- What it does: releases a 16 A breaker's latch on a lasting overload.
- Datum: the rail's front face (u out) and the rail's middle (v up); w from the breaker's middle plane.
- It is brazed under a copper leg, whose lower face is at v = 22.9 and starts at u = 3.3. An arc guide is brazed below it, out to u = 8.3. In the finished breaker a calibration screw bends the leg, which tilts the strip towards the latch's finger and narrows the gap.
- The latch's round finger, 2 mm in diameter, is centred at (36.5, 17) and spans w = -1.5 to 2.3. The latch's body begins at w = 2.3.
- Cold, it stands 0.5 mm below the finger. It must then push the finger about 0.9 mm with 0.5 N.
- The full current passes through it and leaves by a braid welded at about (32, 16). There is no separate heater.
- Needed: 100,000 a year, two in each product.

The strip has to heat itself at 16 A, so its resistance matters as much as its bending. It is stamped from bimetal TB 1577A, 0.8 mm thick and 5.5 mm wide. Taking 0.78 µΩ·m, the 24 mm up to the braid has 0.78 x 24 / (5.5 x 0.8) = 4.3 mΩ, and gives 1.1 W at 16 A.

A flat foot, 4.8 mm long, lies on the copper leg for brazing. From there the strip bends down by 15 degrees and runs 30 mm, passing 0.5 mm under the finger. The bimetal's high-expansion side is the lower one, inside the bend and away from the finger. The solid does not show the two layers, so a note in the program names this side, and the drawing must repeat it. The other way up, the heated strip would bend away from the latch and never release it. The finger is 28 mm from the bend, so a small curvature gives the 1.4 mm of movement needed.

At full width the strip would reach w = 2.75 and hit the latch's body. The last 5 mm is therefore only 3 mm wide. The trip current is to be tested and set in the finished breaker.

The part in build123d (millimetres):

```python
"""Bimetal 16A."""

from math import asin, atan2, cos, degrees, dist, radians, sin, tan
from build123d import *

PLATE_T = 1.2
ROCKER_AT = (44, 7)
FINGER_AT = (-7.5, 10)
FINGER_D = 2
BIMETALS = {6: (3, "TB 20110"), 10: (6, "TB 20110"), 16: (5.5, "TB 1577A"), 20: (6, "TB 1555")}  # by amperes: width, grade of DIN 1715
BIMETAL_T, BIMETAL_L, BIMETAL_FOOT_U, BIMETAL_BEND, BIMETAL_GAP = 0.8, 30, (4.2, 9), 2, 0.5  # the gap to the latch's finger, before the calibration screw narrows it
BIMETAL_TIP_L = 5
BIMETAL_TIP_W = 3
BRACKET_V = 23.5


def turned(point, angle, about=(0, 0)):
    x, y, a = point[0] - about[0], point[1] - about[1], radians(angle)
    return (about[0] + x * cos(a) - y * sin(a), about[1] + x * sin(a) + y * cos(a), *point[2:])


def plus(point, by):
    return (point[0] + by[0], point[1] + by[1], *point[2:])


def heading(a, b):
    return degrees(atan2(b[1] - a[1], b[0] - a[0]))


def span(size, middle=0):
    return (middle - size / 2, middle + size / 2)


def around(corners):
    points = [Vector(c[0], c[1]) for c in corners]
    return zip(points[-1:] + points[:-1], points, points[1:] + points[:1], [c[2] if len(c) > 2 else 0 for c in corners])


def rounded(before, corner, after, r):
    """Start, middle and end of the arc that rounds a corner."""
    if r <= 0:
        return [corner]
    a, b = (before - corner).normalized(), (after - corner).normalized()
    half = radians(a.get_angle(b)) / 2
    return [corner + a * (r / tan(half)), corner + (a + b).normalized() * (r / sin(half) - r), corner + b * (r / tan(half))]


def chain(stations):
    edges = []
    for here, there in zip(stations, stations[1:]):
        if len(here) == 3:
            edges.append(Edge.make_three_point_arc(*here))
        if (there[0] - here[-1]).length > 1e-6:
            edges.append(Edge.make_line(here[-1], there[0]))
    return Wire(edges)


def sketch(corners):
    stations = [rounded(*c) for c in around(corners)]
    return Face(chain(stations + stations[:1]))


def strip(line, t, r):
    """The edge view of a strip of thickness t, bent along a middle line with inside radius r."""
    points = [Vector(p) for p in line]
    ways = [(b - a).normalized() for a, b in zip(points, points[1:])]
    sides = {1: [], -1: []}
    for point, a, b in zip(points, ways[:1] + ways, ways + ways[-1:]):
        for side, corners in sides.items():
            at, turn = point + Vector(-a.Y - b.Y, a.X + b.X) * (side * t / 2 / (1 + a.dot(b))), a.cross(b).Z * side
            corners.append((at.X, at.Y, 0 if abs(turn) < 1e-9 else r if turn > 0 else r + t))
    return sides[1] + sides[-1][::-1]


def pad(outlines, start, end, draft=0, on=Plane.XY, mode=Mode.ADD):
    """Extrudes an outline, or a list of them; with draft it narrows from start to end."""
    plane, way = on.offset(start), on.z_dir * (1 if end > start else -1)
    faces = [plane * sketch(corners) for corners in (outlines if isinstance(outlines[0], list) else [outlines])]
    if not draft:
        extrude(faces, amount=abs(end - start), dir=way, mode=mode)
        return
    prisms = [extrude(face, amount=abs(end - start), dir=way, mode=Mode.PRIVATE).solid() for face in faces]
    add([p.draft([f for f in p.faces() if abs(f.normal_at().dot(way)) < 0.5], Plane(plane.origin, z_dir=way), draft) for p in prisms], mode=mode)


BIMETAL_KNEE, FINGER = (BIMETAL_FOOT_U[1], BRACKET_V - (PLATE_T + BIMETAL_T) / 2), plus(ROCKER_AT, FINGER_AT)
BIMETAL_SLOPE = heading(BIMETAL_KNEE, FINGER) - degrees(asin((BIMETAL_GAP + (FINGER_D + BIMETAL_T) / 2) / dist(BIMETAL_KNEE, FINGER)))


def on_bimetal(along):
    return plus(BIMETAL_KNEE, turned((along, 0), BIMETAL_SLOPE))


BIMETAL_LINE = [(BIMETAL_FOOT_U[0], BIMETAL_KNEE[1]), BIMETAL_KNEE, on_bimetal(BIMETAL_L)]
amps = 16

shoulder = on_bimetal(BIMETAL_L - BIMETAL_TIP_L)
with BuildPart() as blade:  # the bimetal's high-expansion side is the lower one (-Y), inside the bend: heat then bends the strip up to the latch's finger
    pad(strip([*BIMETAL_LINE[:2], shoulder], BIMETAL_T, BIMETAL_BEND), *span(BIMETALS[amps][0]))
    pad(strip([shoulder, BIMETAL_LINE[-1]], BIMETAL_T, BIMETAL_BEND), *span(BIMETAL_TIP_W))

result = blade.part
```
